An air cylinder rocks a shaft that carries a row of spikes, in a gripper for bags of powder. Please design the lever between them.

Use the shaft's axis as datum, with the spikes' direction as 0°.
- Shaft: 25.4 mm square stainless steel, its faces square to the spikes.
- Cylinder pin: 75 mm from the axis, at 132°. It turns in a bronze bush, 14 mm outside and 8 mm long, which the lever must hold.
- The cylinder's fork has a slot 10.3 mm wide and is open for 38 mm behind the pin.
- Force: 1,870 N, nearly square to the lever, in both directions.

Spilt powder gets everywhere, and paint would chip into it. A gripper has two; the year's need is 200.

The fork's slot sets the thickness. A 9.53 mm plate leaves 0.4 mm at each side and is wider than the bush. It is 304, which needs no paint and welds to the shaft.

A laser cuts the whole outline. A 28 mm radius surrounds the shaft, a 15 mm radius surrounds the pin, and straight flanks join them.

The square hole is 25.8 mm, so the lever slides along the shaft and is welded in place. The square alone does not set the lever well enough. Its play lets the lever turn by 0.9° and lean by over 2°, which moves the eye 2 mm or more sideways, where the fork leaves 0.4 mm; and turned over, the lever fits at 138°. So a jig, with a peg for the eye, pegs for two of the spikes' holes and a flat stop for the lever's face, must hold it at 132° and square to the shaft while it is welded. At least 9.7 mm of metal remains outside the square hole's corners. Just beyond the corner nearest the pin the lever is about 50 mm wide, and the force bends it with some 26 MPa. The 14 mm eye is reamed after cutting, since the bush is pressed in.

The model, in FreeCAD:

```python
"""Crank. Its square hole lines up with the shaft."""

from math import acos, cos, degrees, radians, sin
import FreeCAD as App
import Part
from FreeCAD import Vector

T10 = 9.53
INCH = 25.4
WELD_GAP = 0.2
CLAW_SQUARE = INCH
SPIKE_DIP = 22
CRANK_R = 75
CRANK_ANGLE = 70
CRANK_HUB = 28
CRANK_EYE = 15
BUSH_D = 14


def polar(r, angle):
    return Vector(r * cos(radians(angle)), r * sin(radians(angle)), 0)


eye = polar(CRANK_R, 180 + SPIKE_DIP - CRANK_ANGLE)
along, flank = 180 + SPIKE_DIP - CRANK_ANGLE, degrees(acos((CRANK_HUB - CRANK_EYE) / CRANK_R))
hub = [polar(CRANK_HUB, along + a) for a in (flank, 180, -flank)]
tip = [eye + polar(CRANK_EYE, along + a) for a in (-flank, 0, flank)]
outline = Part.Wire([
    Part.Arc(*hub).toShape(),
    Part.LineSegment(hub[2], tip[0]).toShape(),
    Part.Arc(*tip).toShape(),
    Part.LineSegment(tip[2], hub[0]).toShape(),
])
crank = Part.Face(outline).extrude(Vector(0, 0, T10))

square = CLAW_SQUARE + 2 * WELD_GAP
crank = crank.cut(Part.makeBox(square, square, T10, Vector(-square / 2, -square / 2, 0)))
crank = crank.cut(Part.makeCylinder(BUSH_D / 2, T10, eye))

result = crank
Part.show(result)
```
